A probe positioner's saddle runs 12.5 mm along x on two rows of balls. This part hangs under one side of the saddle and backs the outer raceway there. It locates the slide, so it has no adjustment. y is from the slide's middle, z from the saddle's underside.

- Raceway: a hardened strip 32 x 3 x 1.8 mm, centred on z -3.3, its back at y 12.4. It must not creep along x.
- Load: the balls push it outward with about 90 N.
- Saddle: 40 mm long, with a groove from y 10.3 to 13.5, 0.7 mm deep. Its outer wall can take the push.
- Screws: two M2.5 from above, at x ±7, y 16, reaching down to z -4.7.
- Fixed bed, not to be touched: flank at y 8.8, shoulder at z -6.5.
- 360 a year.

The 90 N from the balls should reach the saddle without relying on friction under two small screws. A lip along the top therefore bears on the groove's outer wall: 90 N/(40 × 0.5 mm) = 4.5 N/mm². The lip is 0.5 mm high in a groove of 0.7 mm, so the cheek seats on its flat face and not on the groove's floor.

The push acts 3.55 mm below the lip and tries to lever the cheek off. The screws stand 3.7 mm inside its outer edge, so each carries 90 × 3.55/3.7/2 = 43 N.

The raceway lies in a seat 1.2 mm deep and 3.005 mm wide, a thumb fit. A 6 mm cutter leaves a curved run-out at both ends of the seat, and these keep the strip from creeping.

It is milled from 6061-T6 aluminium. At 6.2 mm high it clears the bed's shoulder by 0.3 mm.

The part in FreeCAD (millimetres):

```python
"""X cheek. z is from the platen's top here, and the saddle's underside lies at z 26."""

import FreeCAD as App
import Part
from FreeCAD import Vector


def both(size, middle=0):
    return middle - size / 2, middle + size / 2


MATCHED = 0.005  # the raceway's play in the width of its seat
GAP = 0.3  # between sliding plates
RACE_H = 3
RACE_BACK = 2.4
WAY_GAP = 1.2
SLIDE_W, SEAM = 40, 0.3
HALF = SLIDE_W / 2
WAY, SLIDE_RACE = 10, (32, 6, 4)  # from the middle; the raceway's length, its balls and their pitch
KEYSEAT_D, KEYSEAT_W = 6, RACE_H + MATCHED  # the cutter that leaves a seat's ends, and its width for a thumb fit
LIP_OUT = 13.5
LIP_GROOVE_DEPTH = 0.7
LIP_H = LIP_GROOVE_DEPTH - 0.2  # clear of the groove's floor, so that the cheek seats on its screwed face alone
CHEEK_SCREW_Y = 16
X_CHEEK_SCREWS = [(x, CHEEK_SCREW_Y) for x in both(14)]
X_BED_TOP = 19.5
X_CEILING = 26
X_WAY_Z = 22.7


def slot(at, length, width):
    r = width / 2
    dx = length / 2 - r
    a, b = at + Vector(-dx, -r, 0), at + Vector(dx, -r, 0)
    c, d = at + Vector(dx, r, 0), at + Vector(-dx, r, 0)
    return Part.Face(Part.Wire([
        Part.LineSegment(a, b).toShape(),
        Part.Arc(b, at + Vector(dx + r, 0, 0), c).toShape(),
        Part.LineSegment(c, d).toShape(),
        Part.Arc(d, at + Vector(-dx - r, 0, 0), a).toShape(),
    ]))


def block(xs, ys, zs):
    size = [b - a for a, b in (xs, ys, zs)]
    return Part.makeBox(*size, Vector(xs[0], ys[0], zs[0]))


def drill(places, z, d, depth):
    return [Part.makeCylinder(d / 2, depth, Vector(x, y, z), Vector(0, 0, -1)) for x, y in places]


def keyseat(level):
    """The closed seat of a positioner's raceway, in the cheek on the positive side."""
    reach = KEYSEAT_D / 2 - RACE_BACK
    at = Vector(0, WAY - reach, level - KEYSEAT_W / 2)
    return slot(at, SLIDE_RACE[0] + KEYSEAT_D, KEYSEAT_D).extrude(Vector(0, 0, KEYSEAT_W))


cheek = block(both(SLIDE_W), (WAY + WAY_GAP, HALF), (X_BED_TOP + GAP, X_CEILING))
outer = [e for e in cheek.Edges if e.CenterOfMass.y > HALF - 0.01 and e.BoundBox.XLength > SLIDE_W - 0.01]
cheek = cheek.makeChamfer(SEAM, outer)
cheek = cheek.fuse(block(both(SLIDE_W), (WAY + WAY_GAP, LIP_OUT), (X_CEILING, X_CEILING + LIP_H))).removeSplitter()
cheek = cheek.cut(keyseat(X_WAY_Z))
for hole in drill(X_CHEEK_SCREWS, X_CEILING, 2.5, X_CEILING):
    cheek = cheek.cut(hole)

result = cheek.removeSplitter()
Part.show(result)
```
